Inside a drone's round camera housing, something has to hold a normal and a thermal camera so that both look the same way. That is your piece. Datum: z along the housing, x along the view.

The housing's bore is 22.5 mm, closed at z 8.5 by a web with a 6 mm hole for the leads and three screw heads 1.6 mm high. At the other end a lid has its inner face at z -16, with two holes 3 mm wide and 3 mm deep at x 1.5, y ±4.5. The normal camera's body is 10 mm square and reaches from x -3 to 4, centred on z 0.5. The thermal one is 12 mm wide in y and 10 mm in z, from x 1 to 8, centred on z -9.8. The normal one's leads leave its upper face, at z 5.5, toward the web, and one more lead joins the backs of the two. The piece is glued to the lid.

It sees vibration but hardly any load. 200 a year.

Both cameras should be set by one piece, so their directions depend on one print and not on two brackets. PA12 powder printing makes the pockets without tooling and keeps the weight down.

The piece is a cylinder 22 mm across, 0.25 mm clear of the housing all round. It is cut flat at x 4, so both cameras go in from the front. Each pocket is 0.25 mm wider than its camera on both sides, for glue, and its back wall sets how far forward the camera sits.

Two pegs, 2.5 mm across, enter the lid's holes and set the view roughly about the housing's axis. Their 0.25 mm of play, 4.5 mm from the middle, still lets it turn 3.2° either way, so glue between piece and lid must hold it; keep the pegs centred in their holes while it sets. A channel 3 mm wide behind the pockets takes the lead that joins the cameras. The normal camera's pocket is open at the top, so its other leads run straight up to the hole in the web. The top stops at z 6.5, which leaves 2 mm under the web for the wires and the screw heads.

The part in build123d (millimetres):

```python
"""Camera carrier. Holds both cores in line"""

from build123d import *

BOND = 0.25
SERVO_H = 9
CUP_T = 5
CUP_WEB = 1.5
PITCH_X = 24
BARREL_BORE = 22.5
BARREL_ENDS = (-20, 15.5)
WEB_Z = PITCH_X - CUP_T - SERVO_H
LID_SPIGOT = 4
LID_PEG_X, LID_PEG_Y, LID_PEG_D, LID_PEG_H = 1.5, 4.5, 3, 3
LENS_Z = 0.5
THERMAL_Z = -9.8
UP = (Align.CENTER, Align.CENTER, Align.MIN)
DOWN = (Align.CENTER, Align.CENTER, Align.MAX)
CUT = Mode.SUBTRACT

z0 = BARREL_ENDS[0] + LID_SPIGOT
with BuildPart() as carrier:
    with Locations((0, 0, z0)):
        Cylinder(BARREL_BORE / 2 - BOND, WEB_Z - CUP_WEB - 2 - z0, align=UP)
        with Locations((LID_PEG_X, -LID_PEG_Y), (LID_PEG_X, LID_PEG_Y)):
            Cylinder(LID_PEG_D / 2 - BOND, LID_PEG_H - 0.5, align=DOWN)
    split(bisect_by=Plane.YZ.offset(4), keep=Keep.BOTTOM)
    with Locations((-3, 0, LENS_Z - 5 - BOND)):
        Box(10, 10 + 2 * BOND, 15, align=(Align.MIN, Align.CENTER, Align.MIN), mode=CUT)
    with Locations((1, 0, THERMAL_Z - 5 - BOND)):
        Box(10, 12 + 2 * BOND, 11, align=(Align.MIN, Align.CENTER, Align.MIN), mode=CUT)
    with Locations((-7.5, 0, THERMAL_Z - 2)):
        Box(12, 3, 20, align=(Align.MIN, Align.CENTER, Align.MIN), mode=CUT)

result = carrier.part
```
